Most of the cooling air of an electric furnace leaves through its top cover, which lies over live terminals. Datum: the shell's front, on its middle line; y runs back.

- Opening: 594 mm wide, y 28 to 592. The cover lies flush in it, on two bars 1.5 mm below the top, with inner edges at x ±278.
- Bars: M4 threads at x ±287, y 44 and 566.
- Flue: an upright tube, 16 mm outside, ends level with the top at y 271.5. It lets out hot chamber gas and must not touch the cover.
- Terminal guard: a sheet tray of about 2 kg hangs directly beneath by two flanges, x ±218 to ±232, y 50 to 570. They need unbroken metal. The tray is 11 mm deep inside and open at its front and rear ends, and its floor has a 50 × 330 mm vent.
- Air: two fans, each rated 135 m³/h.
- IP20: no opening may admit a 12 mm finger.
- It must fit one way round only.
- 300 a year.

The cover is mostly a grille, so the slots decide how it is made. There are 371 equal ones, and a turret punch cuts them with one stock tool from 1.5 mm DC01.

Each slot is 36 × 4 mm, far too narrow for a finger. Together they open about 0.052 m², but the guard lies under nine of the eleven columns, and air reaches those only by its two ends and its vent: 2 × 434 × 11 + 50 × 330 mm, or 0.026 m². The 68 slots outside the guard add 0.010 m². So even at the fans' full 270 m³/h the air passes this narrowest place at about 0.075 / 0.036 = 2.1 m/s.

The columns stand 50 mm apart, which leaves 14 mm strips between them. Two of these strips fall exactly on the guard's flanges and give them solid metal for spot welds.

Round the flue is a 26 mm hole, 5 mm clear of the tube. Three slots are left out there, so the hole has sound metal round it.

The sheet is 592 × 562 mm, 1 mm clear of the opening on every side. The 4.5 mm screw holes lie 5 mm forward of its middle. Turned back to front, they miss the threads by 10 mm, and the flue hole cannot end up in the wrong place.

The model, in CadQuery:

```python
"""Top cover. Origin: the middle of its underside, 310 mm behind the shell's front; y runs back."""

import math
import cadquery as cq

SIDES = (-1, 1)
THIN = 1.5
CLEAR = {3: 3.4, 4: 4.5, 5: 5.5, 6: 6.6, 8: 9}
WIDTH, DEPTH = 650, 620
FRAME = 28
OPENING_W = WIDTH - 2 * FRAME
COVER_W, COVER_D = OPENING_W - 2, DEPTH - 2 * FRAME - 2
COVER_SLOT, COVER_PITCH, COVER_COUNT, COVER_HOLE = (36, 4), (50, 15), (11, 34), 26
COVER_KEY = -5  # its screws lie off centre, so the cover fits one way only
COVER_SCREWS = [(s * 287, COVER_KEY + k * 261) for s in SIDES for k in SIDES]
ROOM_D = 320
LAP = 30
FRONT_FILL = 80
THROAT = THIN + FRONT_FILL + LAP
ROOM_Y = THROAT + ROOM_D / 2


def grid(x_pitch, y_pitch, columns=2, rows=2):
    return [((i - (columns - 1) / 2) * x_pitch, (j - (rows - 1) / 2) * y_pitch) for i in range(columns) for j in range(rows)]


def cover_slots():
    flue = (0, ROOM_Y - DEPTH / 2)
    return [p for p in grid(*COVER_PITCH, *COVER_COUNT) if math.dist(p, flue) > COVER_HOLE]


result = (
    cq.Workplane("XY")
    .rect(COVER_W, COVER_D)
    .pushPoints(cover_slots())
    .slot2D(*COVER_SLOT)
    .pushPoints([(0, ROOM_Y - DEPTH / 2)])
    .circle(COVER_HOLE / 2)
    .pushPoints(COVER_SCREWS)
    .circle(CLEAR[4] / 2)
    .extrude(THIN)
)
```
